An end cap for the left wing of a survey drone.

- Datum: aircraft centreline on the chord plane; x outboard, y aft.
- It meets the wing's skins at x 1,715. Section there: NACA 2412, y 37 to 286, skin 0.95 thick.
- A 20 mm spar tube, running 105 aft over 1,076 of span, ends at x 1,708, about y 135, midway between the skins.
- The wing's stringers, nose strip, rear web and aileron end short of x 1,701; from there out only the spar lies between the skins.
- Nothing may reach beyond x 2,000.
- Air load in a 4 g gust: 0.9 kPa. It also gets knocked in handling.
- Sun and salt air.
- Needed: 60 a year.

The load is small: about 0.017 m² at 0.9 kPa is 15 N. What matters is a clean outline, a sure seat and little weight at the end of the wing. Sintered PA12 gives a hollow, doubly curved piece without tools, and it is tough enough for knocks. Salt does it no harm, but sunlight makes it brittle, so the outside is painted white.

The cap adds 85 mm, ending at x 1,800. Its leading edge sweeps back in a curve while the section thins towards the end.

A 14 mm spigot fits inside the skins with a 0.1 mm glue gap. A 20.2 mm blind bore in it takes the last 7 mm or so of the spar, so the cap is held by spar and skins together.

Inside, the wall is about 1.4 mm out to x 1,772. Beyond that the cap is solid, 19 mm thick at first and 4 mm at the end; so is the rear 15% of the chord. Two windows through the spigot save weight and let the powder out.

CAD program (FreeCAD, mm):

```python
"""Left wing tip."""

import math
import FreeCAD as App
import Part
from FreeCAD import Vector

BOND = 0.1  # glue line
JOINT_X = 630
CAP_X = 1715
TIP_X = 1800
JOINT_FOIL = (-135, 200, 0.145)
SKIN = 0.95  # as formed from 1 mm sheet
EDGE = 0.2  # half the room between the skins at the trailing edge
ROWS = ((JOINT_X, *JOINT_FOIL), (CAP_X, 37, 286, 0.12))
CAMBER = 0.02
SPAR = ((632, 30), (1708, 135))
SPAR_D = 20
WING_TIP = [(1735, 46, 288, 0.93), (1755, 65, 289, 0.8), (1772, 96, 290, 0.62), (1785, 140, 291, 0.44), (1795, 200, 292, 0.26), (TIP_X, 262, 292, 0.12)]  # x, edges, height
SPIGOT = 14  # of printed ends in the skins


def teardrop(x, a, ra, b, rb):
    """The outline at x round two circles, whose centres are y + zj."""
    def spot(p):
        return Vector(x, p.real, p.imag)

    way = (b - a) / abs(b - a)
    angle = math.acos((ra - rb) / abs(b - a))
    turn = complex(math.cos(angle), math.sin(angle))
    up, down = way * turn, way / turn
    return Part.Wire([
        Part.Arc(spot(a + ra * down), spot(a - ra * way), spot(a + ra * up)).toShape(),
        Part.LineSegment(spot(a + ra * up), spot(b + rb * up)).toShape(),
        Part.Arc(spot(b + rb * up), spot(b + rb * way), spot(b + rb * down)).toShape(),
        Part.LineSegment(spot(b + rb * down), spot(a + ra * down)).toShape(),
    ])


def closed(run):
    """A closed outline: a spline through the run of points, and a straight line back to its start."""
    spline = Part.BSplineCurve()
    spline.interpolate(Points=run, Parameters=[float(k) for k in range(len(run))])
    return Part.Wire([spline.toShape(), Part.LineSegment(run[-1], run[0]).toShape()])


def steps(a, b, count):
    return [a + (b - a) * k / count for k in range(count + 1)]


def solve(rising, low, high):
    """Where a rising function passes zero."""
    for _ in range(32):
        middle = (low + high) / 2
        low, high = (middle, high) if rising(middle) < 0 else (low, middle)
    return middle


def foil(x, s, side, wall=0.0):
    """The point y + zj of the upper (1) or lower (-1) surface at s * s of the chord, wall under the skin."""
    def on_row(row):
        _, front, rear, thick = row

        def at(s):
            u, chord = s * s, rear - front
            half = 5 * thick * chord * (0.2969 * s - 0.126 * u - 0.3516 * u ** 2 + 0.2843 * u ** 3 - 0.1036 * u ** 4) + (SKIN + EDGE) * u
            mean = CAMBER * chord * ((0.8 * u - u * u) / 0.16 if u < 0.4 else (0.2 + 0.8 * u - u * u) / 0.36)
            return complex(front + u * chord, mean + side * half)

        way = at(s + 1e-5) - at(s - 1e-5)
        return at(s) - side * 1j * way / abs(way) * wall

    a, b = ROWS
    return on_row(a) + (on_row(b) - on_row(a)) * (x - a[0]) / (b[0] - a[0])


def foil_z(x, y, side):
    return foil(x, solve(lambda s: foil(x, s, side).real - y, 0, 1), side).imag


def foil_middle(x, y):
    """The point half way between the skins."""
    return complex(y, (foil_z(x, y, 1) + foil_z(x, y, -1)) / 2)


def foil_run(x, side, wall=0.0, to=1.0):
    return [Vector(x, p.real, p.imag) for p in (foil(x, s, side, wall) for s in steps(0, math.sqrt(to), 18))]


def foil_ring(x, wall=0.0, to=1.0, move=lambda p: p):
    upper, lower = ([move(p) for p in foil_run(x, side, wall, to)] for side in (1, -1))
    return closed(lower[:0:-1] + upper)


def tip_ring(x, front, rear, height, wall=0.0, to=1.0):
    _, y0, y1, _ = ROWS[-1]

    def move(p):
        along = (p.y - y0) / (y1 - y0)
        squeeze = height + (max(height, 0.6) - height) * along ** 8
        return Vector(x, front + along * (rear - front), p.z * squeeze)

    return foil_ring(CAP_X, wall / height, to, move)


def loft(rings):
    return Part.makeLoft(rings, True, False, False, 8)


def spar_line():
    """The start and the direction of the spar, half way between the skins."""
    start, end = (Vector(x, y, foil_middle(x, y).imag) for x, y in SPAR)
    way = end - start
    way.normalize()
    return start, way


def make_left_wing_tip():
    start, way = spar_line()
    tip = loft([foil_ring(CAP_X), *(tip_ring(*row) for row in WING_TIP)])
    spigot = Part.Face(foil_ring(CAP_X, SKIN + BOND, 0.9)).extrude(way * -SPIGOT)
    tip = tip.fuse(spigot).removeSplitter()
    room = [(CAP_X + 2, ROWS[-1][1] + 1, ROWS[-1][2], 0.99), *WING_TIP[:3]]
    tip = tip.cut(loft([tip_ring(x, front + 3, rear, height, 1.4, 0.85) for x, front, rear, height in room]))
    spar = start + way * ((CAP_X - start.x) / way.x)
    for a, ra, b, rb in ((-82, 6, -26, 11), (24, 10, 48, 8)):  # windows, which also let the powder out
        ends = [foil_middle(CAP_X, spar.y + y) for y in (a, b)]
        window = Part.Face(teardrop(CAP_X - SPIGOT, ends[0], ra, ends[1], rb))
        tip = tip.cut(window.extrude(Vector(SPIGOT + 3, 0, 0)))
    return tip.cut(Part.makeCylinder((SPAR_D + 0.2) / 2, SPIGOT + 2, spar - way * (SPIGOT + 3), way))


result = make_left_wing_tip()
Part.show(result)
```
